Each rotor pod of a small folding drone has a bearing boss and two screw bosses standing on its flat top. They need a smooth cover.

Measured from that flat top (height 0) and the rotor axis:
- The pod is 21.8 mm across at its foot and 20.5 mm across its flat top.
- The bearing boss is 6.6 mm across at its foot and 4 mm high. It stays open for the shaft and should centre the cover.
- The screw bosses are 3.2 mm across and 1.4 mm high, at (4.4, ±4.1). Their pilot holes are 1.1 mm across and run 3.2 mm down from the boss's top, on through the pod's roof. They take 1.4 x 4 mm screws with heads 2.7 across and 1.2 high.
- A turning sleeve, 5.3 mm across, begins at 4.3 mm.
- When the arm is folded, the edge of the body passes over the pod at 4.6 mm.

No rotor load reaches the cover. Screw heads must not stand proud. Four pods on each of 200,000 drones make 800,000 a year.

With 4.6 mm free under the body's edge, the cover stops at 4.0 mm, level with the bearing boss. It is a hollow ABS moulding with 1 mm walls, all of it drawn along the rotor axis.

The middle hole is 6.7 mm, so the cover slips over the boss and is centred by it. The drum is 18 mm across, with a lower step of 2 mm height on the inboard side.

Each screw sits in a well 3.0 mm wide and 1.6 mm deep, which hides the 1.2 mm head. The floor of the well is 1 mm thick and rests directly on the arm's screw boss. Tightening the screw therefore clamps solid plastic and doesn't bend the thin roof. The 4 mm screw then has 3 mm left for its thread in the 3.2 mm pilot hole.

The model, in CadQuery:

```python
"""Pod cap. The pod's flat top lies at z = 42, the rotor turns about the z axis, and +x points outward along the arm."""

import math
import cadquery as cq

WALL = 1.0
DRAFT = 1.0
PLAY = 0.1
POD_CLEAR = 1.6
POD_HEAD = 3.1
ARM_Z1 = 42
POD_D = 21.8
CAP_D, CAP_Z1, CAP_STEP, CAP_SEAT = 18, 46, 44, 44.4
CAP_SCREWS = [(4.4, 4.1), (4.4, -4.1)]
SEAT_D = 6.4


def cap_body(inset=0):
    """A drum with a lower step round its inboard side."""
    r = CAP_D / 2 - inset
    z0, z1 = ARM_Z1 - inset, CAP_Z1 - inset
    drum = (
        cq.Workplane("XZ")
        .polyline([(0, z0), (r + 0.08, z0), (r, z1), (0, z1)])
        .close()
        .revolve(360, (0, 0, 0), (0, 1, 0))
    )
    if not inset:
        drum = drum.edges(">Z").fillet(0.5)

    step_r = (POD_D - 1.2) / 2 - inset
    x = 2.5 - inset
    y = math.sqrt(step_r**2 - x**2)
    step = (
        cq.Workplane("XY", origin=(0, 0, z0))
        .moveTo(x, y)
        .threePointArc((-step_r, 0), (x, -y))
        .close()
        .extrude(CAP_STEP - ARM_Z1, taper=3)
    )
    return drum.union(step)


bosses = (
    cq.Workplane("XY", origin=(0, 0, CAP_Z1 - WALL))
    .pushPoints(CAP_SCREWS)
    .circle(POD_HEAD / 2 + WALL)
    .extrude(CAP_SEAT - CAP_Z1, taper=DRAFT)
)
heads = (
    cq.Workplane("XY", origin=(0, 0, CAP_Z1))
    .pushPoints(CAP_SCREWS)
    .circle((POD_HEAD - 0.1) / 2)
    .extrude(CAP_SEAT - CAP_Z1, taper=DRAFT)
)
holes = (
    cq.Workplane("XY", origin=(0, 0, ARM_Z1))
    .pushPoints(CAP_SCREWS)
    .circle(POD_CLEAR / 2)
    .extrude(CAP_Z1 - ARM_Z1)
)
bore = (
    cq.Workplane("XY", origin=(0, 0, ARM_Z1))
    .circle((SEAT_D + 3 * PLAY) / 2)
    .extrude(CAP_Z1 - ARM_Z1)
)

result = (
    cap_body()
    .cut(cap_body(WALL))
    .union(bosses)
    .cut(heads)
    .cut(holes)
    .cut(bore)
)
```
